In mm from the axis of a hull tube (x sideways, z up):
- A bulkhead that carries the equipment tray from the rear flange, alone when the tube is off. Load: about 1 kg spread over 258 ahead.
- Flange: four M3 threads at (±32.5, ±32.5), in a rim of bore 86. Tube bore 101.6.
- ABS tray, 3 thick, centred at z = -3.5: tabs 12 wide and 5 long at x = ±18, captive M3 nuts at x = ±33.
- Two ABS ribs under it, 3 thick at x = ±25.5, with tabs 10 high at z = -32.
- Switch on the front face: M3 threads at (±18, -33), plug 7.5 x 4.2 at (8, -33).
- Eighteen motor connectors, 5 across: at z = 4.5 and -11.5, in threes 8 apart round x = -29, 0 and 29.
- A network plug, 11.7 x 8, and a pressure sensor's plug, 7.5 x 4.2, pass above.
- 400 a year.

The hanging tray decides this one. Its moment is about 10 N × 129 mm, taken as push and pull between the tray at z = -3.5 and the ribs' feet at z = -32: 1,290/28.5 = 45 N. A solid lower half of 5 mm sheet takes that and passes it to four flange screws near the rim.

I choose ABS because tray and ribs are ABS, and the same cement joins all three. ABS melts under a laser and gives off hydrogen cyanide, so it is routed, with every opening cut in one clamping. A 2 mm cutter leaves radii of 1 mm in the slots' corners, so the four edges of each tab that run into the slot are scraped off by 0.5 mm to enter. The disc is 99.5 mm across and clears the tube by 1 mm.

The tray's slots are 12.5 x 3.7 and the ribs' 3.7 x 10.2. Two 3.4 mm holes at x = ±33 let screws draw the tray tight while the cement sets. Connector holes are 5.2 mm, a close fit for glue.

Above z = 12 the disc is cut away to a radius of 41. Both plugs pass there, and the upper flange screws keep their rim.

The model, in build123d:

```python
"""Rear leg. A bulkhead that is screwed to the rear flange and holds the tray with its ribs, the bullet sockets and the main switch.
Drawn flat about the tube's axis: y here is the brief's z, and the thickness runs ahead from the flange."""

import math
from build123d import *

RIM_PCD = 92
TAB_PLAY = 0.5
M3_HOLE = 3.4
TRAY_T = 3
TRAY_Z = -5
TRAY_TAB_X, TRAY_TAB_W = 18, 12
REAR_LEG_T, LEG_SLOT, CEMENT_GAP = 5, 3.7, 0.2
ROOT_SCREW_X = 33
RIB_X = 25.5
RIB_FOOT = (-40, -24)
RIB_FOOT_TAB = 10
LEG_D = 99.5
LEG_WINDOW_R, LEG_WINDOW_Z = 41, 12  # the opening for the network plug and the sensor's plug
SWITCH_Z = -33
SWITCH_SCREW_X = 18
SWITCH_PLUG_X = 8
SIGNAL_PLUG = (7.5, 4.2, 4, 3)
ESC_PHASE_PITCH = 8
BULLET_X, BULLET_Z, BULLET_HOLE = 29, 8, 5.2  # the outer sets' middles; from the tray's middle


def polar(radius, degrees):
    return radius * math.cos(math.radians(degrees)), radius * math.sin(math.radians(degrees))


RIM_HOLES = [polar(RIM_PCD / 2, 45 + 90 * k) for k in range(4)]
CONTROLLERS = [(1, 1), (-1, 1), (1, -1), (-1, -1), (0, 1), (0, -1)]  # to port or starboard, above or below the tray
BULLETS = [(lane * BULLET_X + phase * ESC_PHASE_PITCH, TRAY_Z + TRAY_T / 2 + side * BULLET_Z) for lane, side in CONTROLLERS for phase in (-1, 0, 1)]  # x, z


def tab_slots():
    with Locations(*[(s * TRAY_TAB_X, TRAY_Z + TRAY_T / 2) for s in (1, -1)]):
        Rectangle(TRAY_TAB_W + TAB_PLAY, LEG_SLOT, mode=Mode.SUBTRACT)


with BuildPart() as part:
    with BuildSketch():
        with BuildSketch(mode=Mode.PRIVATE) as opening:
            Circle(LEG_WINDOW_R)
            with Locations((0, LEG_WINDOW_Z)):
                Rectangle(LEG_D, LEG_D, align=(Align.CENTER, Align.MAX), mode=Mode.SUBTRACT)
            fillet(opening.vertices(), 4)
        Circle(LEG_D / 2)
        add(opening.sketch, mode=Mode.SUBTRACT)
        tab_slots()
        with Locations(*[(s * RIB_X, sum(RIB_FOOT) / 2) for s in (1, -1)]):
            Rectangle(LEG_SLOT, RIB_FOOT_TAB + CEMENT_GAP, mode=Mode.SUBTRACT)
        with Locations(*RIM_HOLES, *[(s * x, z) for s in (1, -1) for x, z in ((SWITCH_SCREW_X, SWITCH_Z), (ROOT_SCREW_X, TRAY_Z + TRAY_T / 2))]):
            Circle(M3_HOLE / 2, mode=Mode.SUBTRACT)
        with Locations(*BULLETS):
            Circle(BULLET_HOLE / 2, mode=Mode.SUBTRACT)
        with Locations((SWITCH_PLUG_X, SWITCH_Z)):
            RectangleRounded(SIGNAL_PLUG[0] + 2.5, SIGNAL_PLUG[1] + 2.5, 1.5, mode=Mode.SUBTRACT)
    extrude(amount=REAR_LEG_T)

result = part.part
```
